- Holds a lidar on top of a delivery robot, its underside 57 mm above the hood.
- Datum: the lidar's upright axis, at the hood's top face.
- Above: lidar 100 mm across, 0.71 kg, with four M4 threads, 8 deep, on a 70 mm circle. Its cable leaves downward at the centre.
- Below: a flat of 73 mm radius on the hood, with a 50 mm cable hole. Four M6 studs stand 10 mm out of it on a 96 mm circle, turned 45° from the lidar's screws. They are the ends of loose hexagon spacers, which are screwed in one by one from inside the hood.
- Load: about 100 N downward when the robot falls off a kerb, 14 times the lidar's weight (estimate).
- Outdoors, in full view.
- Yearly need: 1,000.

The lidar needs a stiff, weatherproof stand that hides its cable and its screws. I make it a hollow cone in A356, gravity die cast: 130 mm across at the foot, 106 at the head. The slope of 12° is ample draft, and the foot stays inside the hood's flat.

Wall and top are about 4.5 and 6 mm thick, which suits the casting more than the 100 N, a small load for such a shell. Four posts inside stand over the studs. They taper toward the open foot so that the core draws, and grow into the wall from about 20 mm up. Each is tapped M6, 14 deep, for a stud that enters by 10.

The lidar's screws go up through 4.5 mm holes from inside, so none shows. A 24 mm hole in the middle passes the cable. Foot and head are faced, the holes drilled, and the casting is powder coated.

Faced joints alone aren't weatherproof: rain creeps under the foot and under the lidar, and down the hood's cable hole. So I bed both in a 2 mm bead of neutral-cure silicone, laid all round during assembly: on the foot's 4.5 mm rim, outside the studs, and on the head between the lidar's screws and its edge. The joints are tightened while the silicone is wet, so the faces still meet and the height stays 57 mm. Whoever changes the lidar cuts both beads with a thin blade and lays new ones.

CAD program (build123d, mm):

```python
"""Pedestal."""

import math
from build123d import *

ADD = Mode.ADD
CUT = Mode.SUBTRACT
LIDAR_BOLTS = 35
PEDESTAL_R = (65, 53)
PEDESTAL_H = 57
PILLAR_R = 48


def sin(degrees):
    return math.sin(math.radians(degrees))


def cos(degrees):
    return math.cos(math.radians(degrees))


def polar(r, angle, about=(0, 0)):
    return about[0] + r * cos(angle), about[1] + r * sin(angle)


def ring_of(r, count, start=0, about=(0, 0)):
    return [polar(r, start + 360 * k / count, about) for k in range(count)]


def outline(*points):
    """A polygon; a third number rounds that corner."""
    with BuildSketch() as s:
        Polygon(*[p[:2] for p in points], align=None)
        for radius in {p[2] for p in points if len(p) > 2}:
            spots = [Vector(p[:2]) for p in points if p[2:] == (radius,)]
            fillet([v for v in s.vertices() if any((Vector(v) - p).length < 1e-5 for p in spots)], radius)
    return s.sketch


def discs(d, points=((0, 0),)):
    with BuildSketch() as s:
        with Locations(*points):
            Circle(d / 2)
    return s.sketch


def pad(axis, sketch, start, end, mode=ADD, taper=0):
    plane = {"x": Plane.YZ.offset(start), "y": Plane.XZ.offset(-start), "z": Plane.XY.offset(start)}[axis]
    way = Vector(*[math.copysign(axis == a, end - start) for a in "xyz"])
    extrude(plane * sketch, abs(end - start), dir=way, taper=taper, mode=mode)


def bore(axis, d, points, start, end):
    pad(axis, discs(d, points), start, end, CUT)


def spun(*profile, mode=ADD):
    """A profile of (radius, z) revolved about z."""
    revolve(Plane.XZ * outline(*profile), Axis.Z, mode=mode)


def blind(axis, d, points, mouth, floor):
    """Tapped blind holes, which end in the tap drill's point."""
    bore(axis, d, points, mouth, floor)
    way, core = math.copysign(1, floor - mouth), {3: 2.5, 4: 3.3, 5: 4.2, 6: 5, 8: 6.8}[d]
    bore(axis, core, points, floor, floor + way * d / 2)


def pedestal_casting(stock=0):
    (foot, head), high = PEDESTAL_R, PEDESTAL_H
    slope = (foot - head) / high
    with BuildPart() as p:
        spun((foot + slope * stock, -stock), (head - slope * stock, high + stock), (0, high + stock), (0, high - 6), (head - 3.2, high - 6, 3), (foot - 4.5 + slope * stock, -stock))
        for spot in ring_of(PILLAR_R, 4, 45):
            with Locations((*spot, (high - 3 - stock) / 2)):
                Cone(7.5 - 0.04 * stock, 9.7, high - 3 + stock)
        spun((foot + slope * stock, -stock), (head - slope * stock, high + stock), (90, high + stock), (90, -stock), mode=CUT)
    return p.part


with BuildPart() as p:
    add(pedestal_casting())   # foot and head are bedded in silicone at assembly
    blind("z", 6, ring_of(PILLAR_R, 4, 45), 0, 14)
    bore("z", 4.5, ring_of(LIDAR_BOLTS, 4), 40, PEDESTAL_H)
    bore("z", 24, [(0, 0)], 40, PEDESTAL_H)

result = p.part
```
